- Bearing for one end of a silicon carbide heating rod, where it leaves the furnace's end insulation.
- Datum: the rod's axis and the outer face of the insulation.
- Rod: 16 mm across, live at up to 230 V, 0.46 kg, held in two sleeves. It grows about 6 mm when hot and must slide; it is also drawn out lengthwise for replacement.
- Insulation: soft fibre board 38 mm thick with a 22.5 mm hole. The sleeve is cemented in from outside.
- Room: a ceramic tube passes with its surface 18 mm from the rod's axis.
- Load: under 5 N.
- Temperature: about 500 °C at 30 mm depth, estimated from an even fall through the insulation.
- Twelve per furnace, 720 a year.

A hard rod that slides in soft fibre would wear the hole oval and sink. The sleeve gives it a hard bore and spreads its few newtons over 30 mm of board.

Cordierite ceramic insulates the live rod and stands the heat. At 720 a year a simple pressing die pays. Bore, body and flange all lie along the pressing direction, so the sleeve leaves the die in one piece and is used as fired.

The bore is 17 mm, 0.5 mm clear of the rod all round. If it fires 2% small it is still 16.66 mm, and the rod stays free to grow and to be drawn out.

The body is 22 mm across, which leaves a wall of 2.5 mm and a cement gap of 0.25 mm in the board.

A flange of 30 × 4 mm stops the sleeve at the board's face and covers the edge of the hole. It stays 3 mm clear of the ceramic tube.

The part in CadQuery (millimetres):

```python
"""Rod sleeve."""

import cadquery as cq

EDGE = 0.5  # chamfer of the bore's and the outer edges at both ends
SLEEVE_D = 22
SLEEVE_BORE = 17
SLEEVE_L = 30
SLEEVE_FLANGE = (30, 4)


def flanged_bush(outside, bore, length, flange, thick):
    return (
        cq.Workplane("XY")
        .circle(outside / 2)
        .extrude(length)
        .union(cq.Workplane("XY").circle(flange / 2).extrude(-thick))
        .faces(">Z")
        .workplane()
        .hole(bore)
        .faces("<Z or >Z")
        .edges()
        .chamfer(EDGE)
    )


result = flanged_bush(SLEEVE_D, SLEEVE_BORE, SLEEVE_L, *SLEEVE_FLANGE)
```
